Between a humanoid robot's forearm and wrist, one piece joins two small rotary drives at right angles. Taking the crossing of their axes as datum (z up the forearm), the forearm drive's output faces down at z 97 and the wrist drive's output faces outward at y 24; each has three M3 threads on an 18 mm circle, and a cable comes down the upper drive's 7 mm bore. The wrist swings 60 degrees each way and sweeps a radius of 72 mm about the y axis, the forearm's shell leaves 33 mm radius above z 84, and the two halves of a cover are to be drawn together by a screw along x at y 18.5, z 77.5. Each drive peaks at 14 N m, and so does a third, carried by the wrist, that tilts the hand about the x axis. The hand holds 3 kg at z -90, and 4,000 pieces are made a year.

An angle with a single cheek goes on from one side; the wrist drive's own output bearing then has to take the tilting load. It is milled from solid 7075-T6, so no joint lies in the corner.

The top plate is 6 mm thick, with a 10 mm hole for the cable. The cheek is 6 mm thick above z 20 and 4 mm round the wrist drive. The peak of the drive that tilts the hand bends that thin part hardest: 6 x 14,000 / (27 x 4²) = 194 MPa. The forearm drive's peak twists it: 14,000 / (0.30 x 27 x 4²) = 108 MPa of shear. The 3 kg load pulling sideways adds about 45 MPa of bending. All at once, they come to √(239² + 3 x 108²) = about 300 MPa; 7075-T6 yields near 500 MPa.

A 5 mm rib stiffens the inside corner. It ends at z 73, just outside the wrist's sweep, and the cover's screw passes through it. The cheek's outer corners lie 32 mm from the forearm's axis, inside the shell. All six drive screws are countersunk.

CAD program (CadQuery, mm):

```python
"""Wrist fork."""

import math
import cadquery as cq

FOREARM = 225
CLEAR = {3: 3.4}
MINI_LENGTH = 42
MINI_OUTPUT_HOLES = (9, 30, 360, 3)  # radius, start, angle, count

TWIST_REAR = -86
WRIST_TOP = FOREARM + TWIST_REAR - MINI_LENGTH
WRIST_CHEEK = (24, 28)
WRIST_FORK = 6  # thick above the pitch drive

under = WRIST_TOP - WRIST_FORK


def tangent_point(r, u, v):
    """Where the line from (u, v) touches the right of a circle round the origin."""
    t = math.atan2(v, u) - math.acos(r / math.hypot(u, v))
    return r * math.cos(t), r * math.sin(t)


# The cheek, thinner at the pitch drive
u, v = tangent_point(14, 11, under)
fork = (
    cq.Workplane("XZ", origin=(0, WRIST_CHEEK[0], 0))
    .moveTo(-u, v)
    .threePointArc((0, -14), (u, v))
    .lineTo(11, under)
    .lineTo(11, WRIST_TOP)
    .lineTo(-11, WRIST_TOP)
    .lineTo(-11, under)
    .close()
    .extrude(-WRIST_FORK)
)
fork = fork.cut(
    cq.Workplane("XZ", origin=(0, WRIST_CHEEK[1], 0)).rect(40, 40).extrude(-10)
)

# The plate under the twist drive
u, v = tangent_point(14, 11, WRIST_CHEEK[0])
plate = (
    cq.Workplane("XY", origin=(0, 0, under))
    .moveTo(-u, v)
    .threePointArc((0, -14), (u, v))
    .lineTo(11, WRIST_CHEEK[0])
    .lineTo(-11, WRIST_CHEEK[0])
    .close()
    .extrude(WRIST_FORK)
)

# The web between them
r = 5.2
bend = r * (1 - math.sqrt(0.5))
web = (
    cq.Workplane("XZ", origin=(0, 10, 0))
    .moveTo(-2.5, 73)
    .lineTo(2.5, 73)
    .lineTo(2.5, under - r)
    .threePointArc((2.5 + bend, under - bend), (2.5 + r, under))
    .lineTo(9, under)
    .lineTo(9, WRIST_TOP)
    .lineTo(-9, WRIST_TOP)
    .lineTo(-9, under)
    .lineTo(-2.5 - r, under)
    .threePointArc((-2.5 - bend, under - bend), (-2.5, under - r))
    .close()
    .extrude(-(WRIST_CHEEK[0] - 10))
)
fork = fork.union(plate).union(web)

# Countersunk screws into the outputs of the two drives
twist_seat = cq.Workplane(cq.Plane((0, 0, under), (-1, 0, 0), (0, 0, -1)))
pitch_seat = cq.Workplane(cq.Plane((0, WRIST_CHEEK[1], 0), (-1, 0, 0), (0, 1, 0)))
for seat in (twist_seat, pitch_seat):
    fork = (
        fork.copyWorkplane(seat)
        .polarArray(*MINI_OUTPUT_HOLES)
        .cskHole(CLEAR[3], 2 * 1.12 * 3, 90)
    )

fork = fork.copyWorkplane(twist_seat).pushPoints([(0, 0)]).hole(10)

# The screw that draws the covers together passes through the web
fork = (
    fork.copyWorkplane(cq.Workplane("YZ", origin=(2.5, 0, 0)))
    .pushPoints([(18.5, 77.5)])
    .hole(CLEAR[3])
)

result = fork
```
